Needed: 20,000 a year, for a ball joint separator. This is the rocking upper lever, which presses the stud out. Datum: pivot axis, stud toward −x, z up.

- Stud: end up to M16, at x = −30 to −32, touching at z = −1.5. It pushes up with 24.5 kN and must not slip toward the pivot.
- Pressure screw: M14 x 1.5, 6g, at x = 45.5, pushing up with 17 kN. Wound highest, its thread starts at z = −7.5; wound lowest, it ends at z = 5.6. At least 10 mm must stay engaged.
- Post: pulls down with 42 kN at the pivot. Its head is 19 mm round with flats 13 mm apart from z = −8 to 1, narrowing to 16 mm and ending at z = 12.
- Pivot pin: 8.51 mm thick, 29 mm long, fixed in this part and flush.
- Rocking: at least 9° closing and 12° opening, stopped by 11° and 14°.
- Room: 115 mm long, 65 mm wide.
- Dirt, salt, grease.

Both ends are pushed up and the middle is held down, so bending peaks at the pivot, with the underside in tension. The arm is widest and deepest there: 24.3 mm deep, with a cheek about 7.6 mm thick on each side of the post. The moment is 24.5 kN x 32 mm = 784 N m. Over a section modulus of about 1,100 mm³ that gives some 700 MPa, which calls for hardened 42CrMo4.

The window is 20.6 x 13.6 mm at its waist. Its ends meet the post's head at 9.7° and 13.1°, so no separate stop is needed. A step behind the nose keeps the stud in place. The tail is 14 mm thick, to suit the screw's thread at both ends of its travel.

The arm is drop forged, with the window sunk from both sides and pierced. Pockets in the top save weight and leave the tension side whole. Only the tail's thread and the pin's bore are cut. The arm is then zinc plated against salt, about 0.008 mm thick, and baked straight after at about 200 °C, because hydrogen from the bath can crack hardened steel under such tension. The bore is 8.5 mm before plating; the zinc brings the pin's press fit from 0.01 to 0.026 mm tight, within H7/s6. The tail is tapped 6G, which is 6H once plated. A countersink on one side of the bore leads the pin in.

CAD program (CadQuery, mm):

```python
"""Arm."""

import cadquery as cq

THREAD = 14
COUNTERSINK = 15
EDGE = 1.2  # radius of the forgings' edges
NOSE_X, TAIL_X, SCREW_X = -43.5, 57.5, 45.5
NOSE_WIDTH, BELLY_WIDTH, TAIL_WIDTH = 18.5, 31, 16.5
ARM_CORNER_R, BELLY_R, CREASE_R = 2, 80, 6
ARM_PARTING, ARM_DRAFT = 2.5, 4
FLASH_HEIGHT, FLASH_PROUD, FLASH_DRAFT = 3, 0.15, 3.2  # the band that trimming leaves
ARM_TOP, ARM_BOTTOM = 13, -11.3
NOSE_TOP, NOSE_FACE, TAIL_TOP, TAIL_BOTTOM = 6, -1.5, 6.4, -7.6
TOP_X, TAIL_FLAT_X = (-29.5, 21.5), 43.5
STEP_X, STEP_R, RAMP_X = (-21.5, -20.5), 1.5, (20, 37.5)
WINDOW_LENGTH, WINDOW_SIDE, WINDOW_WIDTH, WINDOW_R, WINDOW_DRAFT = 20.6, 16, 13.6, 1, 13  # forged and pierced, at its waist
WINDOW_X = 0.2  # behind the pin, so that the arm tips back further than it closes
POCKETS = [([(-42, 4.2), (-19.5, 4.6)], 9), ([(19.5, 5.8), (47, 5.2)], 7)]  # x, y of the floor's corners, and its z
POCKET_DRAFT, POCKET_CORNER_R, POCKET_R, RIM_R = 12, 1.5, 1, 0.8
PIN_BORE = 8.5
BORE_MOUTH_Y = 14  # where the countersink ends that leads the pin in from the far side
CLEAR = 30  # a cut that reaches so far is clear of the piece


def both_sides(half):
    """The corners of a plan, from those of its +y half."""
    return [(x, -y) for x, y in half] + half[::-1]


def rounded(outline, corners_x, radius):
    """An outline with its corners at those x rounded."""
    corners = [v for v in outline.Vertices() if any(abs(v.X - x) < 1e-5 for x in corners_x)]
    return outline.fillet2D(radius, corners)


def drafted(outline, level, reach, angle):
    """An outline that is true at that level, extruded from there; a positive angle narrows it on the way."""
    return cq.Workplane("XY").add(outline).toPending().extrude(reach, taper=angle).translate((0, 0, level))


def fillet_seam(body, one, other, radius):
    """Round the edges of a body along which the surfaces of its two constituents meet."""
    shells = [one.shells().val(), other.shells().val()]

    def on_both(edge):
        middle = cq.Vertex.makeVertex(*edge.positionAt(0.5).toTuple())
        return all(middle.distance(shell) < 1e-3 for shell in shells)

    return body.edges().filter(on_both).fillet(radius)


def tapped_hole(x, bottom, top):
    """The room of a threaded hole that is countersunk at both ends."""
    r, sink, past = THREAD / 2, (COUNTERSINK - THREAD) / 2, 2
    return (
        cq.Workplane("XZ")
        .polyline([(0, bottom - past), (r + sink + past, bottom - past), (r, bottom + sink), (r, top - sink), (r + sink + past, top + past), (0, top + past)])
        .close()
        .revolve(360, (0, 0, 0), (0, 1, 0))
        .translate((x, 0, 0))
    )


def pin_hole():
    """The room of the pin's bore, with the countersink at its mouth."""
    r, past = PIN_BORE / 2, 2
    return (
        cq.Workplane("XY")
        .polyline([(0, -CLEAR), (r, -CLEAR), (r, BORE_MOUTH_Y), (r + past, BORE_MOUTH_Y + past), (0, BORE_MOUTH_Y + past)])
        .close()
        .revolve(360, (0, 0, 0), (0, 1, 0))
    )


def pocket(corners, floor, corner_r, floor_r):
    """The room of a forged pocket that opens upward."""
    plan = cq.Wire.makePolygon(both_sides(corners), close=True)
    plan = plan.fillet2D(corner_r, plan.Vertices())
    return drafted(plan, floor, CLEAR - floor, -POCKET_DRAFT).faces("<Z").edges().fillet(floor_r)


def arm_forging():
    """The arm as it leaves the trimming die."""
    pockets = [pocket(*p, POCKET_CORNER_R, POCKET_R) for p in POCKETS]
    plan = cq.Wire.makePolygon(both_sides([(NOSE_X, NOSE_WIDTH / 2), (0, BELLY_WIDTH / 2), (TAIL_X, TAIL_WIDTH / 2)]), close=True)
    plan = rounded(plan, [0], BELLY_R)
    plan = rounded(plan, [NOSE_X, TAIL_X], ARM_CORNER_R)
    flash = plan.offset2D(FLASH_PROUD)[0]
    x, y = WINDOW_SIDE / 2, WINDOW_WIDTH / 2
    window = (
        cq.Workplane("XY")
        .moveTo(x, -y)
        .threePointArc((WINDOW_LENGTH / 2, 0), (x, y))
        .lineTo(-x, y)
        .threePointArc((-WINDOW_LENGTH / 2, 0), (-x, -y))
        .close()
        .val()
    )
    window = window.fillet2D(WINDOW_R, window.Vertices())

    def from_parting(outline, reach, upper, lower):
        return drafted(outline, ARM_PARTING, reach, upper).union(drafted(outline, ARM_PARTING, -reach, lower))

    depth = ARM_PARTING - ARM_BOTTOM + 1
    blank = from_parting(plan, depth, ARM_DRAFT, ARM_DRAFT)
    nose, tail = NOSE_X - 1, TAIL_X + 1
    side = cq.Wire.makePolygon(
        [(nose, NOSE_FACE), (STEP_X[0], NOSE_FACE), (STEP_X[1], ARM_BOTTOM), (RAMP_X[0], ARM_BOTTOM), (RAMP_X[1], TAIL_BOTTOM), (tail, TAIL_BOTTOM),
         (tail, TAIL_TOP), (TAIL_FLAT_X, TAIL_TOP), (TOP_X[1], ARM_TOP), (TOP_X[0], ARM_TOP), (nose, NOSE_TOP)],
        close=True,
    )
    side = rounded(side, STEP_X, STEP_R)
    side = rounded(side, (*TOP_X, *RAMP_X, TAIL_FLAT_X), CREASE_R)
    profile = drafted(side, -CLEAR, 2 * CLEAR, 0).rotate((0, 0, 0), (1, 0, 0), 90)
    arm = fillet_seam(blank.intersect(profile), blank, profile, EDGE)
    for room in pockets:
        arm = fillet_seam(arm.cut(room), arm, room, RIM_R)
    arm = arm.union(from_parting(flash, FLASH_HEIGHT / 2, FLASH_DRAFT, FLASH_DRAFT))
    opening = from_parting(window, depth, -WINDOW_DRAFT, -ARM_DRAFT).translate((WINDOW_X, 0, 0))
    return fillet_seam(arm.cut(opening), arm, opening, RIM_R)


result = arm_forging().cut(tapped_hole(SCREW_X, TAIL_BOTTOM, TAIL_TOP)).cut(pin_hole())
```
